- Closes an assembly opening at the bottom of a robot's forearm fork.
- The opening is 42 mm across, in the floor of a round recess of 59 mm.
- Four M3 threads, 3.5 mm of useful depth, lie at x ±21 and y ±14 mm from the opening's centre.
- A gasket, 0.5 mm thick when squeezed, lies under the piece.
- The wrist swings past, 10 mm above the recess floor.
- No load but the screws and a water jet; wiped with cleaning agents.
- 300 a year. It comes off only when the joint behind it is serviced.

Nothing pushes on this piece except its screws and the hose, so a flat disc will do. I cut it by laser from 2 mm 5052 sheet, which needs no tool, then tumble and paint it.

At 58 mm it drops into the 59 mm recess with 0.5 mm all round, and laps the opening by 8 mm for the gasket. The four 3.4 mm holes leave 2.1 mm of metal to the edge and 2.5 mm to the opening, so the gasket seals on the inner side of every screw.

Gasket and disc together rise 2.5 mm. Low button heads add 1.65 mm, which leaves about 6 mm to the passing wrist. An M3 × 6 screw then reaches exactly 3.5 mm into its thread.

The part in build123d (millimetres):

```python
"""Crotch cover."""

import math
from build123d import *

CLEAR = {2: 2.4, 2.5: 2.9, 3: 3.4, 4: 4.5, 5: 5.5, 6: 6.6, 8: 9, 10: 11}


def polar(r, degrees, centre=(0, 0)):
    return centre[0] + r * math.cos(math.radians(degrees)), centre[1] + r * math.sin(math.radians(degrees))


def grid(x, y, centre=(0, 0)):
    return [(centre[0] + a * x, centre[1] + b * y) for a, b in ((1, 1), (-1, 1), (-1, -1), (1, -1))]


def wrap(circles, grow=0.0):
    """The outline that a belt takes round circles (x, y, r), counter-clockwise; a negative r is hollow."""
    circles = [(x, y, r + grow) for x, y, r in circles]
    pairs = list(zip(circles, circles[1:] + circles[:1]))
    ways = [math.degrees(math.atan2(b[1] - a[1], b[0] - a[0]) - math.acos((a[2] - b[2]) / math.dist(a[:2], b[:2]))) for a, b in pairs]
    edges = []
    for k, (a, b) in enumerate(pairs):
        sweep = (ways[k] - ways[k - 1]) % 360 - 360 * (a[2] < 0)
        edges.append(Edge.make_three_point_arc(*(polar(a[2], ways[k - 1] + sweep * f, a) for f in (0, 0.5, 1))))
        edges.append(Edge.make_line(polar(a[2], ways[k], a), polar(b[2], ways[k], b)))
    return Wire(edges)


CROTCH_D = 58
CROTCH_SCREWS = grid(21, 14)


def shape_of(outline):
    """A face from a list of circles, or from a diameter."""
    return Face(wrap(outline)) if isinstance(outline, list) else Face(Wire.make_circle(outline / 2))


outline = CROTCH_D
thickness = 2
holes = [(CROTCH_SCREWS, CLEAR[3])]
windows = ()

with BuildPart() as plate:
    with BuildSketch():
        add(shape_of(outline))
        for points, d in holes:
            with Locations(*points):
                Circle(d / 2, mode=Mode.SUBTRACT)
        for window in windows:
            add(shape_of(window), mode=Mode.SUBTRACT)
    extrude(amount=thickness)

result = plate.part
```
